An oil mist collector needs an end wall for its sump that also stands it on the floor. Measured from the floor at the wall's middle, the sump's top is at 1,056 mm, its floor meets the wall at 636 and its side walls lie 357 to either side, inside a body 724 wide. Foot pads 5 thick lie under the corners, and a back truss starts 63 in from the wall's outer face. A duct opening 610 x 356 is centred at 820. Its flange takes sixteen M8 bolts, driven from outside only: at 67 and 201 to each side, 207 above and below the opening's centre; and at 328 to each side, 69 and 207 above and below. If the overhanging blower puts all 1,150 kg on the rear feet, each rear leg carries 5.6 kN. Suction reaches 5 kPa. The hall is oily; 160 are needed a year.

Wall, legs and braces can be one piece, which saves welding a separate stand. I laser cut it from 5 mm S235 and fold a 63 mm return down each side, so that each leg is an angle, and the rear one meets the truss.

Below the sump, a triangular arch and two triangular windows leave braces about 116 mm wide. The leg's upright strip is 69 mm wide beside a window. With its return that is about 620 mm², so 5.6 kN gives 9 N/mm², even if the brace takes nothing.

The plate starts 5 mm above the floor, on the pads. The bolt holes are 10.5 mm, to take the pilots of M8 weld nuts on the inside, since nobody can hold a nut in the closed sump; the six bolts below its floor get the same nuts. The frame is painted with the stand, and the nuts' threads stay bare.

The model, in CadQuery:

```python
"""End frame. End wall, two legs and their braces in one folded plate; its outer face is x = 0."""

import cadquery as cq

LIGHT = 2
PLATE = 5
M8 = 8
WELD_NUTS = {8: (10.5, 14, 6.5)}  # DIN 929: hole for the pilot, across flats, height
DEPTH = 724
SIDE = DEPTH / 2
SUMP_TOP = 1056
LEG_W, LEG_Y, ARCH_Z = 63, 283, 430
END_WINDOW = [(94, 498), (293, 498), (293, 200)]
INLET_W, INLET_H, INLET_Z = 610, 356, 820
INLET_BOLTS = [(u, s * 207) for s in (-1, 1) for u in (-201, -67, 67, 201)] + [(s * 328, v) for s in (-1, 1) for v in (-207, -69, 69, 207)]


def outline(points, radius):
    """A polygon through the points, with rounded corners, as thick as the end wall."""
    return cq.Workplane("YZ").polyline(points).close().extrude(PLATE).edges("|X").fillet(radius)


def mirrored(points):
    return [(-u, v) for u, v in points[::-1]]


height = SUMP_TOP - PLATE
inside = (
    cq.Workplane("XY", origin=(PLATE, 0, PLATE))
    .box(LEG_W, 2 * (SIDE - PLATE), height, centered=(False, True, False))
    .edges("|Z and <X")
    .fillet(PLATE)
)
frame = (
    cq.Workplane("XY", origin=(0, 0, PLATE))
    .box(LEG_W, DEPTH, height, centered=(False, True, False))
    .edges("|Z and <X")
    .fillet(2 * PLATE)
    .cut(inside)
)

for points in ([(-LEG_Y, 0), (LEG_Y, 0), (0, ARCH_Z)], END_WINDOW, mirrored(END_WINDOW)):
    frame = frame.cut(outline(points, 3))

inlet = cq.Workplane("YZ", origin=(0, 0, INLET_Z))
frame = frame.cut(inlet.rect(INLET_W, INLET_H).extrude(PLATE).edges("|X").fillet(LIGHT))
frame = frame.cut(inlet.pushPoints(INLET_BOLTS).circle(WELD_NUTS[M8][0] / 2).extrude(PLATE))

result = frame
```
